An air hose arches from a robot's elbow to its forearm and must be held where it lands. The forearm there is a round aluminium tube, 94 mm in diameter and painted, with a 5 mm wall. It is sealed, so it can't be drilled. The round stretch is 180 mm long.

Please design one half of a ring that grips this tube; two halves make the ring. The hose itself is tied to a bought post with an M6 stud, which needs a seat on the outside, opposite the tube's centre. The forearm rolls 200° each way, and the hose may tug with 50 N in any direction. The halves must be removable with the forearm in place.

Splashes and dust occur. Since every robot takes one pair, purchasing will order 300 halves a year, and would like a single part number.

Both halves come from one pattern. Each has two clearance holes in one lug and two M6 threads in the other, so a second half turned round fits the first. One seat for the post stays unused.

A356 sand castings suit 300 a year. The bore is cast on a round core of 94 mm and needs no machining, because it only grips. The ring is 60 mm wide with an 8 mm wall. Each half stops 1 mm short of the middle, and the 2 mm gap lets the screws pull the ring tight on the tube.

The lugs are 12 mm thick, which gives the M6 threads twice their diameter. They are spot-faced 1.5 mm deep under the screw heads, since the cast skin isn't flat. Each lug meets the outside of the ring in a 3 mm radius, because in a sharp corner the casting can tear as it cools, and the screws bend it most just there. The radius ends 0.7 mm short of the spot faces. On the crown a boss rises 5 mm above the wall, so the post's thread has 13 mm of metal.

CAD program (CadQuery, mm):

```python
"""Clamp half."""

from math import radians, tan
import cadquery as cq

CLEAR = {3: 3.4, 4: 4.5, 5: 5.5, 6: 6.6, 8: 9.0, 10: 11.0, 12: 13.5, 16: 17.5}  # ISO 273
SPOT_FACE = 1.5
DRAFT = 1.5
FOREARM_ROUND = (-420, 47, 47)
CLAMP_W = 60
CLAMP_WALL = 8
CLAMP_GAP = 1
CLAMP_LUG = (70, 13)
CLAMP_FACE = cq.Workplane("XY", origin=(0, 0, CLAMP_LUG[1]))
CLAMP_SCREWS = [(-18, 62), (18, 62)]
CLAMP_TIE = cq.Workplane("XY", origin=(0, 0, 60))


def clamp_half_casting():
    bore, (reach, lug) = FOREARM_ROUND[1], CLAMP_LUG
    half, outer = CLAMP_W / 2, bore + CLAMP_WALL
    end = outer - half * tan(radians(DRAFT))

    ring = (
        cq.Workplane("XY")
        .polyline([(-half, 0), (-half, end), (0, outer), (half, end), (half, 0)])
        .close()
        .revolve(360, (0, 0, 0), (1, 0, 0))
    )
    lugs = cq.Workplane("XY").box(CLAMP_W, 2 * reach, lug, centered=(True, True, False))
    skin = (
        ring.union(lugs)
        .edges(cq.selectors.BoxSelector((-half - 1, -outer - 2, lug - 0.1), (half + 1, outer + 2, lug + 0.1)))
        .fillet(3)  # the screws bend each lug most where it meets the ring
    )

    boss = (
        cq.Workplane("XZ")
        .polyline([(0, 50), (13, 50), (11, 60), (0, 60)])
        .close()
        .revolve(360, (0, 0, 0), (0, 1, 0))
    )
    skin = (
        skin.union(boss)
        .edges(cq.selectors.BoxSelector((-14, -14, 50), (14, 14, 56)))
        .fillet(3)
    )

    outline = cq.Sketch().rect(CLAMP_W, 2 * reach).vertices().fillet(6)
    envelope = (
        cq.Workplane("XY", origin=(0, 0, CLAMP_GAP))
        .placeSketch(outline)
        .extrude(70, taper=DRAFT)
    )
    core = cq.Workplane("YZ").circle(bore).extrude(CLAMP_W, both=True)
    return skin.intersect(envelope).cut(core)


casting = clamp_half_casting()

result = (
    casting
    .copyWorkplane(CLAMP_FACE)
    .pushPoints(CLAMP_SCREWS)
    .cboreHole(CLEAR[6], 12, SPOT_FACE, CLAMP_LUG[1])
    .copyWorkplane(CLAMP_FACE)
    .pushPoints([(x, -y) for x, y in CLAMP_SCREWS])
    .hole(6, CLAMP_LUG[1])
    .copyWorkplane(CLAMP_TIE)
    .hole(6, 14)
)
```
